This sheet closes the front of one carport bay, hiding a beam, the edge of the glass and the ends of the neighbouring trim. With the bay's middle, the roof's front line and the rafters' tops as datums, the beam is 160 mm high, has corners rounded to a radius of 8 mm, begins 2 mm behind the line and has six M5 threads in its underside, 42 mm behind the line and 900 mm apart, the inner two at ±450 mm; the rafters' 240 mm wide flanges are centred at ±2625 mm and reach the front line at level 0, while side parapets above them have their tops 220 mm up, begin 2 mm behind the line and reach 125 mm in from each rafter's axis. The next bay's sheet begins 1 mm beyond the rafter's axis, the visible top edge should be level with the parapets, and 300 a year are needed for outdoor use.

A long, thin face needs stiff edges, so I fold it from 2 mm galvanised sheet with a 55 mm return above and below. It is laser cut first and powder coated last.

The lower return lies under the beam and is screwed up into its six threads, so no screw shows in front. Its holes are 9 mm for M5 screws, which gives 2 mm each way to line the sheet up on site.

Rafters and parapets are in the way at the ends. The returns are therefore 4996 mm long, which leaves 7 mm to each flange and 2 mm to each parapet. Beyond them the face runs on flat for 126 mm and covers the parapets' ends. Notches 3 mm wide part the returns from these flat ends, so that the folds don't tear the sheet.

The face ends 220 mm up, level with the parapets. At 5248 mm overall it leaves a 2 mm joint to the next bay.

The model, in OpenSCAD:

```openscad
// Front fascia.

$fn = 96;

BAY = 5250;
FASCIA_H = 220;
FASCIA_T = 2;
SITE_HOLE = 9;
TRIM_R = 8;
BEAM_W = 80;
TRIM_SCREW_X = [for (k = [0:5]) (k - 2.5) * 900];
FASCIA_JOINT = 2;
FASCIA_RETURN = 55;
PARAPET_W = 125;

RETURN_L = BAY - 2 * PARAPET_W - 4;
RELIEF_W = 3;

eps = 0.01;

// Rounded outline of the fascia's section, inset from its outer face; it runs on past the returns.
module outline(inset) {
    r = TRIM_R + FASCIA_T;
    offset(r = r - inset)
        translate([r, r - FASCIA_T])
            square([FASCIA_RETURN, FASCIA_H + FASCIA_T - 2 * r]);
}

// Section of folded sheet; x is the depth and y the height.
module folded() {
    intersection() {
        difference() {
            outline(0);
            outline(FASCIA_T);
        }
        translate([0, -FASCIA_T - 1])
            square([FASCIA_RETURN, FASCIA_H + FASCIA_T + 2]);
    }
}

// Flat end at +x, with reliefs beside the folds.
module flat_end(length) {
    end_l = (BAY - FASCIA_JOINT - length) / 2;
    relief_h = 2 * TRIM_R + 3 * FASCIA_T;
    rotate([90, 0, 0])
        translate([0, 0, -FASCIA_T])
            linear_extrude(FASCIA_T)
                difference() {
                    translate([length / 2 - eps, 0])
                        square([end_l + eps, FASCIA_H]);
                    for (z = [-FASCIA_T, FASCIA_H])
                        translate([length / 2 - 1, z - relief_h / 2])
                            square([RELIEF_W + 1, relief_h]);
                }
}

// Its returns stop short of the rafters and parapets; flat ends close those.
module end_fascia(length) {
    rotate([90, 0, 90])
        linear_extrude(length, center = true)
            folded();
    flat_end(length);
    mirror([1, 0, 0])
        flat_end(length);
}

difference() {
    end_fascia(RETURN_L);
    for (x = TRIM_SCREW_X)
        translate([x, FASCIA_T + BEAM_W / 2, -FASCIA_T - 1])
            cylinder(d = SITE_HOLE, h = FASCIA_T + 2);
}
```
